A robot's tilting wrist turns on a matched pair of tapered roller bearings. Their inner rings have to be clamped against the shaft's shoulder, so that the shaft cannot shift in them; the cap holds the outer rings, and with them the preload. Datum: the outer face of the inner rings; heights run outward.

- Shaft: 35 mm in diameter, ending 0.5 mm below the datum, with an M10 thread 18 mm deep.
- The inner ring is 41 mm across at its rim. The rollers and the outer ring beyond it must not be touched.
- A fixed cap covers the end. Its room is 48 mm across and 13 mm high.
- The shaft swings through 245°, in oil.
- The clamping must not work loose.
- Quantity: 1,500 a year.

The part is a thick washer under one M10 screw, turned from C45, which needs no hardening as long as the screw is tightened to 20 Nm and no more. It is blackened, as it lives in oil.

The outside is 39 mm. That reaches 2 mm past the 35 mm shaft onto the inner ring and stays 1 mm inside the ring's rim, so it cannot touch the rollers. It also clears the fixed cap by 4.5 mm all round.

Because the shaft ends 0.5 mm low, the plate bears on the ring only and the whole pull of the screw goes into the clamping.

That pull also bends the plate, as the screw's head presses 11.3 mm inside the ring. At 20 Nm it is about 20 / (0.15 × 0.010) = 13,300 N, and the mean bending stress across the bore is 13,300 × 11.3 / π / (28.5 × 6² / 6) = 280 MPa. Normalised C45 yields at 305 MPa; only the bore's edge, where the stress peaks, may give a little. The 50 Nm that an M10 screw often gets would make it 700 MPa and dish the plate. Thread locker, put on oil-free threads and cured before the oil goes in, keeps the screw from working loose.

Height settles the thickness. A low button head takes 5.5 mm of the 13 mm, and 6 mm of plate leaves 1.5 mm under the cap. A normal M10 head is 10 mm high and would leave 3 mm for the plate. The bore is 10.5 mm, and the outer edges are broken by 0.3 mm.

CAD program (build123d, mm):

```python
"""Trunnion end plate."""

import math
from typing import NamedTuple
from build123d import *

PX, PY, PZ = Vector(1, 0, 0), Vector(0, 1, 0), Vector(0, 0, 1)
COARSE_PITCH = {3: 0.5, 4: 0.7, 5: 0.8, 6: 1, 8: 1.25, 10: 1.5, 12: 1.75, 16: 2}
CAST_STOCK = 3  # on every machined face of a casting


class Facing(NamedTuple):
    """A round face that is cut flat; a spigot of diameter `boss` stays standing on it."""
    name: str
    out: Vector
    at: tuple
    d: float
    hole: float = 0
    boss: float = 0
    above: float = CAST_STOCK + 1
    lead: float = 0


class Flat(NamedTuple):
    """An oblong face or pocket, `length` along `along`; without a corner radius it is open all round."""
    name: str
    out: Vector
    at: tuple
    along: Vector
    length: float
    width: float
    corner: float = 0
    above: float = CAST_STOCK + 1


class Bore(NamedTuple):
    """A round seat with a flat floor and a lead-in; `raw` is the diameter that is open before."""
    name: str
    out: Vector
    at: tuple
    d: float
    depth: float
    raw: float = 0
    lead: float = 0.5
    above: float = 0


class Undercut(NamedTuple):
    """A recess `width` high above `at`, reached through a bore of diameter `raw`."""
    name: str
    out: Vector
    at: tuple
    d: float
    width: float
    raw: float


class Groove(NamedTuple):
    """A ring groove in a face; d is the diameter of its middle."""
    name: str
    out: Vector
    at: tuple
    d: float
    width: float
    depth: float


class Hexagon(NamedTuple):
    """Six flats, `above` long, on a shaft end of diameter d."""
    name: str
    out: Vector
    at: tuple
    d: float
    across_flats: float
    above: float


class Holes(NamedTuple):
    """A pattern of drilled, reamed or tapped holes; `spot` is a counterbore (d, height) above their mouths."""
    name: str
    out: Vector
    places: list
    d: float
    depth: float
    kind: str = "drill"
    through: bool = False
    spot: tuple = ()
    fine: float = 0

    @property
    def pitch(self):
        return self.fine or COARSE_PITCH[self.d]

    def moved(self, by, **changes):
        """The same pattern in the mating piece, `by` further along its own way out."""
        return self._replace(places=[Vector(p) + self.out * by for p in self.places], **changes)

    def clearance(self, d, thickness, gap=0, spot=()):
        """Through holes in a piece that lies on these tapped ones."""
        return self.moved(gap + thickness, d=d, depth=thickness, kind="drill", through=True, spot=spot)


def square_to(at, out):
    """The plane at a point, square to a way; its x is the next axis (X: Y, Y: Z, Z: X)."""
    return Plane(at, x_dir=PX if abs(out.Z) > 0.99 else PY if abs(out.Y) < 0.01 else PZ, z_dir=out)


def polar(r, angle):
    return r * math.cos(math.radians(angle)), r * math.sin(math.radians(angle))


def oblong(u0, u1, v0, v1, corner=0):
    return [(u0, v0, corner), (u1, v0, corner), (u1, v1, corner), (u0, v1, corner)]


def hexagon(across_flats):
    return [polar(across_flats / math.sqrt(3), 60 * k) for k in range(6)]


END_PLATE_T = 6
TRUNNION_END_PLATE = [(5.25, 0), (19.5, 0, -0.3), (19.5, END_PLATE_T, -0.3), (5.25, END_PLATE_T)]


def left_of(a, b):
    way = (b - a).normalized()
    return Vector(-way.Y, way.X)


def outline(corners, inset=0):
    """A face through the corners, rounded or chamfered where they say so, with all sides moved in by inset."""
    points = [Vector(c[0], c[1]) for c in corners]
    sense = math.copysign(1, sum(a.cross(b).Z for a, b in zip(points, points[1:] + points[:1])))
    normals = [left_of(a, b) * sense for a, b in zip(points, points[1:] + points[:1])]
    points = [p + (normals[k - 1] + normals[k]) * (inset / (1 + normals[k - 1].dot(normals[k]))) for k, p in enumerate(points)]
    turns = []
    for k, p in enumerate(points):
        size = corners[k][2] if len(corners[k]) > 2 else 0
        back, on = (points[k - 1] - p).normalized(), (points[(k + 1) % len(points)] - p).normalized()
        if size > 0:
            r, half = max(size - inset * math.copysign(1, on.cross(back).Z * sense), min(size, 1)), math.radians(back.get_angle(on)) / 2
            turns.append([p + back * (r / math.tan(half)), p + (back + on).normalized() * (r / math.sin(half) - r), p + on * (r / math.tan(half))])
        else:
            turns.append([p - back * size, p - on * size] if size else [p])
    edges = []
    for turn_, following in zip(turns, turns[1:] + turns[:1]):
        if len(turn_) > 1:
            edges.append(Edge.make_three_point_arc(*turn_) if len(turn_) == 3 else Edge.make_line(*turn_))
        if (following[0] - turn_[-1]).length > 1e-6:
            edges.append(Edge.make_line(turn_[-1], following[0]))
    return Face(Wire(edges))


def revolved(profile, at=(0, 0, 0), out=PZ):
    return square_to(at, out).location * Solid.revolve(Plane.XZ * outline(profile), 360, Axis.Z)


def turn(profile, at=(0, 0, 0), out=PZ, mode=Mode.ADD):
    """Revolves a profile of (radius, height) corners about the way out."""
    add(revolved(profile, at, out), mode=mode)


def drill_depth(holes):
    """Depth of the drill's full diameter: past the thread or the reamed length."""
    past_reamer = 1.5 if holes.d <= 10 else 0.5
    return holes.depth + (0.5 if holes.through else 2.5 * holes.pitch if holes.kind == "tap" else past_reamer if holes.kind == "ream" else 0)


def drill_size(holes):
    """The stock drill under a tap or reamer."""
    if holes.kind == "tap":
        return {6.75: 6.8, 10.25: 10.2}.get(holes.d - holes.pitch, holes.d - holes.pitch)
    return holes.d - 0.25 if holes.kind == "ream" else holes.d


def removed_by(cut):
    """The solids that one machined feature takes away."""
    if isinstance(cut, Flat):
        plane = Plane(cut.at, x_dir=cut.along, z_dir=cut.out)
        return [Solid.extrude(plane * outline(oblong(-cut.length / 2, cut.length / 2, -cut.width / 2, cut.width / 2, cut.corner)), cut.out * cut.above)]
    r = cut.d / 2
    if isinstance(cut, Facing):
        lead = [(cut.boss / 2 - cut.lead, cut.above), (cut.boss / 2, cut.above - cut.lead)] if cut.lead else [(cut.boss / 2, cut.above)]
        return [revolved([(cut.boss / 2, 0), (r, 0), (r, cut.above), *lead], cut.at, cut.out)]
    if isinstance(cut, Bore):
        mouth = [(r, -cut.lead), (r + cut.lead, 0)] if cut.lead else [(r, cut.above)]
        return [revolved([(0, -cut.depth), (r, -cut.depth), *mouth, (0, mouth[-1][1])], cut.at, cut.out)]
    if isinstance(cut, Groove):
        return [revolved(oblong(r - cut.width / 2, r + cut.width / 2, -cut.depth, 0), cut.at, cut.out)]
    if isinstance(cut, Hexagon):
        flats = Solid.extrude(square_to(cut.at, cut.out) * outline(hexagon(cut.across_flats)), cut.out * cut.above)
        return (revolved(oblong(0, r + 1, 0, cut.above), cut.at, cut.out) - flats).solids()
    if isinstance(cut, Undercut):
        return [revolved(oblong(0, r, 0, cut.width), cut.at, cut.out)]
    core, deep = drill_size(cut) / 2, drill_depth(cut)
    end = [(0, -deep), (r, -deep)] if cut.through else [(0, -deep - 0.6 * core), (core, -deep), *([(core, -cut.depth), (r, -cut.depth)] if core < r else [])]
    mouth = [(r, 0), (cut.spot[0] / 2, 0), (cut.spot[0] / 2, cut.spot[1]), (0, cut.spot[1])] if cut.spot else [(r, 0.5), (0, 0.5)]
    return [revolved(end + mouth, place, cut.out) for place in cut.places]


def machine(*cuts):
    """Cuts faces and seats, and then the hole patterns."""
    for drilled in (False, True):
        if solids := [solid for cut in cuts if isinstance(cut, Holes) == drilled for solid in removed_by(cut)]:
            add(solids, mode=Mode.SUBTRACT)


def turned_piece(profile, *cuts):
    with BuildPart() as piece:
        turn(profile)
        machine(*cuts)
    return piece.part


result = turned_piece(TRUNNION_END_PLATE)
```
